Half of a toy's gearbox: it must hold motor, gears and leg drive in line. Datum: joint plane x = 0, outward positive; y rearward, z up, in mm.

- Crank hub, 7.9 across, turns at (y 1, z 56). Its disc starts at x 13. A 55 N push under a paw reaches it from x 37.5.
- Three fixed gear pins, 2 × 18, at (−6.7, 65.2), (−1.0, 73.5) and (9.1, 73.5); their gears end at x −1.7, 0.8 and 4.1.
- Motor: axis along y at x 0, z 73.5, front face at y 22.8. It is 25 long and 15.1 over its flats, with end bosses 6.15 and 10 across. Its two leads, 0.9 across, leave down through the case's floor at x ±2.4, y 45.4.
- Rear axle: 3 across, fixed, at (58, 61).
- A leg carrier, x 18.4 to 22.4, has a slot 4.9 wide that must slide on a fixed point at (1, 68), and must not come off it.
- A link sweeps past the rear at x 10.6.
- Ribs in the body bear on it from below at z 44.6 (y −11) and 56.5 (y 38), and from above at z 85. Another stops it in front at y −16.65.
- The cell bay lies under it, with its top at z 53 from y 13.8 rearward.
- The other half brings two 2 mm locating pins at (17, 59) and (56, 76), and takes three screws from this side.
- 200,000 a year.

All the axes but the motor's run along x, so one ABS moulding drawn that way forms every bearing in the same tool, and their spacing repeats without setting.

The case reaches x 10.3 with a 1.3 mm wall, which clears the link by 0.3 mm. That wall is too thin to guide the crank, so its bearing stands out on both sides and is 5 mm long, with an 8.15 mm bore.

The carrier's slot slides on a moulded post, 4.6 mm across. A thicker foot sets the carrier's distance, and a pilot hole in the post's end takes a washer-head screw that keeps the carrier on.

Bosses hold the gear pins and limit the gears' end play. Two cross walls hold the motor by its end bosses, and ribs stop it turning by its flats. The rear axle is a press fit in a 2.96 mm bore. The locating pins enter sockets here, and the screws pass through clear holes.

The model, in FreeCAD:

```python
"""Left gearbox half."""

import math
import FreeCAD as App
import Part
from FreeCAD import Vector

WALL = 1.3
DRAFT, LEAD_IN = 0.6, 0.3
SHUT = 3
CORNER, ROOT = WALL / 2, 0.4  # radii inside the walls' corners and at the ribs' roots
PILOT = 1.9
CLEAR = 2.6
BOSS = 4.8
SEAM = 61
FRONT_HIP, REAR_HIP = (1, 56), (58, SEAM)
MODULE = 0.5
LAST_MODULE = 0.6
PINION = 10
WHEEL = 30
MESH_PLAY = 0.05
GUIDE_RISE = 12
CASE_X, CASE_IN, CASE_LOW, CASE_REAR_LOW, CASE_TOP, CASE_FRONT = 10.3, 9, 44.6, 56.5, 85, -16.5
CROWN_X, SECOND_X, THIRD_X, OUTPUT_X = (-1.4, 2.9, 4.1), (-3.9, -1.2, 0.8), (-7.2, -3.7, -1.7), (-7.2, -4.7, -0.8)  # faces of each gear, from right to left
GEAR_PIN = 2
GEAR_PIN_LONG = 18
END_PLAY = 0.2
AXLE = 3
HUB = 8
HUB_X = -OUTPUT_X[0]
BEARING_X = 12.8
DISC = 3
PLATE = 2
FRONT_PLATE = 4
GUIDE_POST = 4.6
RUN = 0.2
DISC_X = BEARING_X + RUN
LINK_X = DISC_X + DISC + RUN
CARRIER_X = LINK_X + PLATE + RUN
GUIDE_END = CARRIER_X + FRONT_PLATE + RUN
CASE_SCREWS, CASE_DOWELS = ((-11.3, 50), (17, 80), (50.5, 61.4)), ((17, 59), (56, 76))
MOTOR_FLATS = 15.1
MOTOR_LONG = 25
MOTOR_NOSE = 6.15
MOTOR_TAIL = 10
MOTOR_SHAFT_OUT = 9.4
BAY_ROOF = 51.8
BAY_WALL = 1.2
BAY_TOP = BAY_ROOF + BAY_WALL


def polar(centre, length, angle):
    return centre[0] + length * math.cos(math.radians(angle)), centre[1] + length * math.sin(math.radians(angle))


THIRD = polar(FRONT_HIP, LAST_MODULE * (PINION + WHEEL) / 2 + MESH_PLAY, 130)
SECOND = polar(THIRD, MODULE * (PINION + WHEEL) / 2 + MESH_PLAY, 55)
CROWN_WHEEL = polar(SECOND, MODULE * (PINION + WHEEL) / 2 + MESH_PLAY, 0)
MOTOR_Y, MOTOR_Z = CROWN_WHEEL[0] + 4.3 + MOTOR_SHAFT_OUT, CROWN_WHEEL[1]
GUIDE = (FRONT_HIP[0], FRONT_HIP[1] + GUIDE_RISE)
CASE = ((CASE_FRONT, CASE_LOW), (12.3, CASE_LOW), (12.3, BAY_TOP), (24, BAY_TOP), (31, CASE_REAR_LOW), (62.5, CASE_REAR_LOW), (62.5, 78), (52, CASE_TOP), (-8, CASE_TOP), (CASE_FRONT, 77))


def peg(d, tip, root, draft=DRAFT):
    """A round boss or core pin, d across at its tip, that grows by the draft toward its root."""
    way = root - tip
    if not draft:
        return Part.makeCylinder(d / 2, way.Length, tip, way)
    return Part.makeCone(d / 2, d / 2 + way.Length * math.tan(math.radians(draft)), way.Length, tip, way)


def bore(d, a, b):
    return peg(d, a, b, 0)


def lead_in(d, mouth, end):
    """The chamfer at the mouth of a hole."""
    return Part.makeCone(d / 2 + LEAD_IN, d / 2 - LEAD_IN, 2 * LEAD_IN, mouth, end - mouth)


def socket(d, mouth, end, draft=DRAFT):
    """A cored hole with a lead-in, d across at its end."""
    return peg(d, end, mouth, draft).fuse(lead_in(d + 2 * (end - mouth).Length * math.tan(math.radians(draft)), mouth, end))


def pilot(mouth, end):
    """The hole in which a tapping screw cuts its thread. It narrows by the draft."""
    return socket(PILOT - 2 * (end - mouth).Length * math.tan(math.radians(DRAFT)), mouth, end)


def block(x, y, z, root=None, draft=DRAFT):
    """A box over three spans. With root ("+X" or "-X") it is a rib or pocket that grows by the draft toward that side."""
    (x0, x1), (a, b), (c, d) = x, y, z
    if not root:
        return Part.makeBox(x1 - x0, b - a, d - c, Vector(x0, a, c))
    wires = []
    grow = (x1 - x0) * math.tan(math.radians(draft))
    for level, by in zip((x0, x1) if root == "+X" else (x1, x0), (0, grow)):
        corners = [Vector(level, u, v) for u, v in ((a - by, c - by), (b + by, c - by), (b + by, d + by), (a - by, d + by))]
        wires.append(Part.makePolygon(corners + corners[:1]))
    return Part.makeLoft(wires, True, True)


def about(middle, size):
    return middle - size / 2, middle + size / 2


def at(x, place):
    return Vector(x, *place)


def outline(x, inset):
    """The case's outline at x, with its corners rounded, moved inward by inset."""
    points = [at(x, place) for place in CASE]
    arcs = []
    for i, corner in enumerate(points):
        # outward normals of the two sides that meet at the corner
        n1 = (corner - points[i - 1]).normalize().cross(Vector(1, 0, 0))
        n2 = (points[(i + 1) % len(points)] - corner).normalize().cross(Vector(1, 0, 0))
        radius = CORNER if i == 2 else 2.5
        if n1.cross(n2).x < 0:  # a hollow corner
            radius = -radius
        centre = corner - (n1 + n2) * (radius / (1 + n1.dot(n2)))
        middle = (n1 + n2).normalize()
        arcs.append([centre + n * (radius - inset) for n in (n1, middle, n2)])
    edges = []
    for i, arc in enumerate(arcs):
        edges.append(Part.Arc(*arc).toShape())
        edges.append(Part.LineSegment(arc[2], arcs[(i + 1) % len(arcs)][0]).toShape())
    return Part.Wire(edges)


def case_body(length, inset, radius):
    """The case's outline drawn out along X with draft, its far end rounded."""
    body = Part.makeLoft([outline(0, inset), outline(length, inset + length * math.tan(math.radians(DRAFT)))], True, True)
    return body.makeFillet(radius, [e for e in body.Edges if abs(e.CenterOfMass.x - length) < 0.01])


half = case_body(CASE_X, 0, CORNER + WALL).cut(case_body(CASE_IN, WALL, CORNER))

# The crown wheel is thrust away from the motor pinion, so most of its end play lies on the other side
for place, faces, thrust in ((CROWN_WHEEL, CROWN_X, 0.15), (SECOND, SECOND_X, 0), (THIRD, THIRD_X, 0)):
    end = faces[2] + END_PLAY - thrust
    half = half.fuse(peg(GEAR_PIN + 2.3, at(end, place), at(CASE_IN, place))).removeSplitter()
    half = half.cut(socket(GEAR_PIN + 0.1, at(end, place), at(GEAR_PIN_LONG / 2 + 0.1, place)))
# the third gear's boss stands clear of the second wheel
half = half.cut(bore(MODULE * WHEEL + 1.4, at(THIRD_X[2], SECOND), at(SECOND_X[2] + END_PLAY, SECOND)))

# The crank's bearing stands out of the wall on both sides
half = half.fuse([
    peg(HUB + 3, at(HUB_X + 0.6, FRONT_HIP), at(CASE_IN, FRONT_HIP)),
    peg(HUB + 3.6, at(BEARING_X, FRONT_HIP), at(CASE_X, FRONT_HIP)),
    peg(AXLE + 2.4, at(6, REAR_HIP), at(CASE_IN, REAR_HIP)),
]).removeSplitter()
half = half.cut(socket(HUB + 0.15, at(BEARING_X, FRONT_HIP), at(0, FRONT_HIP), 0))
half = half.cut(bore(AXLE - 0.04, at(0, REAR_HIP), at(12, REAR_HIP)))

# The motor lies between two walls, on its end bosses, and ribs hold its flats
for y, seat in ((MOTOR_Y - 0.75, MOTOR_NOSE), (MOTOR_Y + MOTOR_LONG + 0.75, MOTOR_TAIL)):
    wall = block((0, CASE_IN + 0.2), about(y, 1.1), (MOTOR_Z - 9, CASE_TOP - 1), "+X")
    wall = wall.cut(bore(seat + 0.15, Vector(0, y + 1, MOTOR_Z), Vector(0, y - 1, MOTOR_Z)))
    half = half.fuse(wall).removeSplitter()
    # the wall's roots on the case's floor and under its top
    roots = []
    for e in half.Edges:
        c = e.CenterOfMass
        if abs(c.y - y) < 0.7 and e.BoundBox.YLength < 1.5 and 1 < c.x < CASE_IN + 0.01 and c.z > MOTOR_Z - 9.2:
            if c.x > CASE_IN - 0.01 or c.z > CASE_TOP - 2:
                roots.append(e)
    half = half.makeFillet(ROOT, roots)
half = half.fuse([block((MOTOR_FLATS / 2 + 0.1, CASE_IN), about(MOTOR_Y + y, 1), about(MOTOR_Z, 13)) for y in (5, 18)]).removeSplitter()

wire_notch = block((-1, 4.5), (43, 47.5), (CASE_REAR_LOW - 1, CASE_REAR_LOW + 2), "-X", SHUT)
half = half.cut(wire_notch)

half = half.fuse([
    peg(GUIDE_POST + 2.8, at(CARRIER_X - RUN, GUIDE), at(CASE_X, GUIDE)),
    peg(GUIDE_POST, at(GUIDE_END, GUIDE), at(CARRIER_X - RUN, GUIDE), 0.5),
]).removeSplitter()
half = half.cut(pilot(at(GUIDE_END, GUIDE), at(CASE_X + 1.5, GUIDE)))

for place in CASE_SCREWS:
    half = half.fuse(peg(BOSS, at(0, place), at(CASE_IN, place))).removeSplitter()
    half = half.cut(peg(CLEAR - 0.1, at(CASE_X, place), at(0, place)))
for place in CASE_DOWELS:
    half = half.fuse(peg(4.4, at(0, place), at(CASE_IN, place))).removeSplitter()
    half = half.cut(socket(1.98, at(0, place), at(CASE_IN, place)))

result = half.removeSplitter()
Part.show(result)
```
